- Drives the long inner shaft that turns a robot's tool flange.
- Torque: 3 Nm continuous, 7.3 Nm peak, reversing, at about 2,500 rpm in oil.
- Datum: the shoulder near the shaft's end. Beyond it the shaft is 12 mm across and 16 mm long, with a 4 × 4 × 12 key sunk 2.5 mm.
- At the shoulder the wheel runs against a needle thrust bearing, 15 to 28 mm across.
- It meshes with a 48-tooth gear of module 2.5, 10 mm wide, 100 mm away. That gear's teeth start level with the shoulder.
- Gear flanks can't be ground after hardening.
- One per robot, 1,500 a year.

Centres of 100 mm leave 32 teeth, a pitch circle of 80 mm. At the peak the teeth carry 7.3 / 0.04 = 183 N, some 290 MPa of nominal contact pressure over 10 mm. Tempered 42CrMo4 takes this without hardening, so the teeth are hobbed last on a ground bore and stay true to it.

The toothed disc goes against the shoulder, because that is where the mating teeth are. Its flat face also gives the thrust bearing a full track. The hub points outward, 28 mm across and 6 long, and brings the bore to 16 mm, the whole length of the seat.

The bore is 0.02 mm under the shaft, and the wheel is shrunk on warm. At peak torque the key sees 7.3 / 0.006 = 1,220 N, about 100 MPa on its flank. At 85 mm over the tips, a solid web is simplest.

The model, in CadQuery:

```python
"""Axis 6 wheel. z runs from the hub's outer end to the shaft's shoulder, which lies at z = 16."""

import math
import cadquery as cq

TIGHT = 0.02  # interference of a gear's hub on a shaft under 20 mm


def polar(radius, angle):
    return radius * math.cos(math.radians(angle)), radius * math.sin(math.radians(angle))


GEARS_56B = (2.5, 48, 32)  # idler to drive shaft
BACKLASH = 0.06
GEAR_WIDTH = 10
SHAFT_END = 12
KEYS = {12: (4, 4, 12, 2.5)}  # DIN 6885: width, height, length, depth in the shaft


def half_tooth(module, teeth, radius, backlash):
    """Half the angle that an involute tooth takes up at this radius, in degrees."""
    involute = lambda angle: math.tan(angle) - angle
    base = module * teeth / 2 * math.cos(math.radians(20))
    return math.degrees((math.pi / 2 - backlash / module) / teeth + involute(math.radians(20)) - involute(math.acos(min(base / radius, 1))))


def toothed(module, teeth, start, end, backlash=BACKLASH):
    """An involute spur wheel, with a tooth on +x."""
    pitch = module * teeth / 2
    root, tip = pitch - 1.25 * module, pitch + module
    foot = max(root, pitch * math.cos(math.radians(20)))
    middle = 0.55 * foot + 0.45 * tip

    def at(r, side, k):
        return polar(r, 360 * k / teeth + side * half_tooth(module, teeth, r, backlash))

    profile = cq.Workplane("XY", origin=(0, 0, start)).moveTo(*at(root, -1, 0))
    for k in range(teeth):
        if k:
            profile = profile.lineTo(*at(root, -1, k))
        if foot > root:
            profile = profile.lineTo(*at(foot, -1, k))
        profile = (
            profile.threePointArc(at(middle, -1, k), at(tip, -1, k))
            .lineTo(*at(tip, 1, k))
            .threePointArc(at(middle, 1, k), at(foot, 1, k))
        )
        if foot > root:
            profile = profile.lineTo(*at(root, 1, k))
    return profile.close().extrude(end - start)


module, teeth = GEARS_56B[::2]
hub_d, hub_end = 28, 6
end = hub_end + GEAR_WIDTH
lead = 0.5

hub_r = hub_d / 2
tip_r = module * (teeth + 2) / 2
bore_r = (SHAFT_END - TIGHT) / 2

# Corners (r, z), with a chamfer on each edge
blank = (
    cq.Workplane("XZ")
    .polyline([
        (hub_r - lead, 0), (hub_r, lead), (hub_r, hub_end),
        (tip_r - lead, hub_end), (tip_r, hub_end + lead),
        (tip_r, end - lead), (tip_r - lead, end),
        (bore_r + lead, end), (bore_r, end - lead),
        (bore_r, lead), (bore_r + lead, 0),
    ])
    .close()
    .revolve(360, (0, 0, 0), (0, 1, 0))
)

width, height, _, depth = KEYS[SHAFT_END]
keyway_top = SHAFT_END / 2 - depth + height + 0.2
keyway = cq.Workplane("XY").box(keyway_top, width, end, centered=(False, True, False))

result = blank.cut(keyway).intersect(toothed(module, teeth, -1, end + 1))
```
